- Keeps a small motor seated in its sleeve on a robot's gearbox, and keeps pulls on its two leads away from the solder joints.
- Datum: centre of the motor's front face, z toward its rear.
- Motor: 25 mm long, flats 15.1 mm apart facing ±x. A 6.1 mm boss with a turning shaft stands on its rear.
- Sleeve: 15 mm high, outside flats 17.75 mm apart at z = 0, narrowing by 0.6 degrees a side. On each flat is a hook 3 mm wide, from z = 8 to 11, standing out 1.2 mm and ramped toward the rear.
- Leads: 1.3 mm in diameter, from tags on the +x side at y = ±5, z = 22.5. A capacitor between the tags reaches down to z = 16.2.
- The gears put no thrust on the motor; it only must not rattle or back out.
- Fitted by hand, 24,000 a year.

A soft part can take up the motor's length tolerance and needs no screw. I mould it in TPE as a U, 7 mm wide and 1.3 mm thick, that goes over the rear of the motor.

Each leg has a window 3.2 mm square that slides down the ramp and catches under the hook. The U is 0.5 mm shorter inside than the motor. Over the 16.5 mm between hook and back that is a stretch of 3 %, which presses the motor home.

The back widens to a 10 mm disc with a 6.3 mm hole, so it clears the boss and the turning shaft.

Two eyes stand out on the +x side at z = 12.5, below the capacitor and in line with the tags. Their 1.2 mm bores grip the 1.3 mm leads, but too weakly for a tug: at a modulus of 6 MPa they press with about 0.3 MPa on 10 mm² of lead, which at a friction of 0.7 holds some 2 N, and a hand pulls with 10 N or more. A knot above the eye would not save the joint: 10 N stretches the strap's leg, 9.1 mm² in section, by 18 %, which is 1.7 mm over the 9.5 mm from eye to back, and the eye, which stands beside the leg, tips further. So once it is soldered, I have each lead glued to the sleeve, which is rigid ABS: below its eye, pressed onto the flat beside the strap's leg, under a bead of hot-melt glue 8 mm long. The bead has about 25 mm² on the sleeve and as much on the lead, and at a cautious 0.7 MPa holds some 17 N. A pull of 15 N on the first ones must still prove the glue. The model below shows only the strap. The mould's core stands between the legs, and two slides form the windows.

CAD program (build123d, mm):

```python
"""Motor strap."""

import math
from build123d import *

SEAT_PLAY = 0.15  # the motor's can in its sleeve
LOOSE_PLAY = 0.2  # the strap on its lugs and round the motor's boss
DRAFT = 0.6
SLEEVE_WALL = 1.25
LUG_Z = 8
LUG_L = 3
LUG_W = 3
STRAP_T, STRAP_W, STRAP_BACK_W, STRAP_END = 1.3, 7, 10, 2.5
STRAP_STRETCH = 0.5  # the strap is so much short, and presses the motor home; drawn as moulded
EYE_X, EYE_Z, EYE_L, EYE_WALL, EYE_GRIP = 10.6, 12.5, 2.5, 1.2, 0.1  # two eyes on the strap guide the leads, which are glued to the sleeve below them
MOTOR_D, MOTOR_FLATS, MOTOR_CAN, MOTOR_CAP = 20.1, 15.1, 20, 5
MOTOR_BOSS_D = 6.1
TAG_Y = 5
MOTOR_L = MOTOR_CAN + MOTOR_CAP
WIRE_D = 1.3  # 26 AWG
ON_FLOOR = (Align.CENTER, Align.CENTER, Align.MIN)


def slope(degrees):
    return math.tan(math.radians(degrees))


def sleeve_face(height):
    """Half the width over the sleeve's flats at that height above the case."""
    return (MOTOR_FLATS + SEAT_PLAY) / 2 + SLEEVE_WALL - height * slope(DRAFT)


def strap_section(grown, foot):
    """The strap's inside, or with its thickness its outside; the motor's front lies at height 0."""
    low, high, top = sleeve_face(foot) + grown, sleeve_face(MOTOR_L) + grown, MOTOR_L - STRAP_STRETCH + grown
    with BuildSketch() as section:
        Polygon((-low, foot), (low, foot), (high, top), (-high, top), align=None)
        fillet(section.vertices().group_by(Axis.Y)[-1], 1 + grown)
    return section.sketch


foot = LUG_Z - STRAP_END
with BuildPart() as strap:
    extrude(Plane.XZ * strap_section(STRAP_T, foot), STRAP_W / 2, both=True)
    draft([f for f in strap.faces() if abs(f.normal_at().Y) > 0.99], Plane.XY.offset(foot), DRAFT)
    with BuildSketch(Plane.XY.offset(EYE_Z)) as eyes:
        reach = WIRE_D / 2 + EYE_WALL
        Rectangle(EYE_X + reach, 2 * (TAG_Y + reach), align=(Align.MIN, Align.CENTER))
        fillet(eyes.vertices().group_by(Axis.X)[-1], reach)
        with Locations((EYE_X, TAG_Y), (EYE_X, -TAG_Y)):
            Circle((WIRE_D - EYE_GRIP) / 2, mode=Mode.SUBTRACT)
    extrude(amount=EYE_L)
    extrude(Plane.XZ * strap_section(0, foot), MOTOR_D, both=True, mode=Mode.SUBTRACT)
    with Locations((0, 0, MOTOR_L - STRAP_STRETCH)):
        Cylinder(STRAP_BACK_W / 2, STRAP_T, align=ON_FLOOR)
    Hole((MOTOR_BOSS_D + LOOSE_PLAY) / 2)
    with Locations((0, 0, LUG_Z)):
        Box(2 * MOTOR_D, LUG_W + LOOSE_PLAY, LUG_L + LOOSE_PLAY, align=ON_FLOOR, mode=Mode.SUBTRACT)

result = strap.part
```
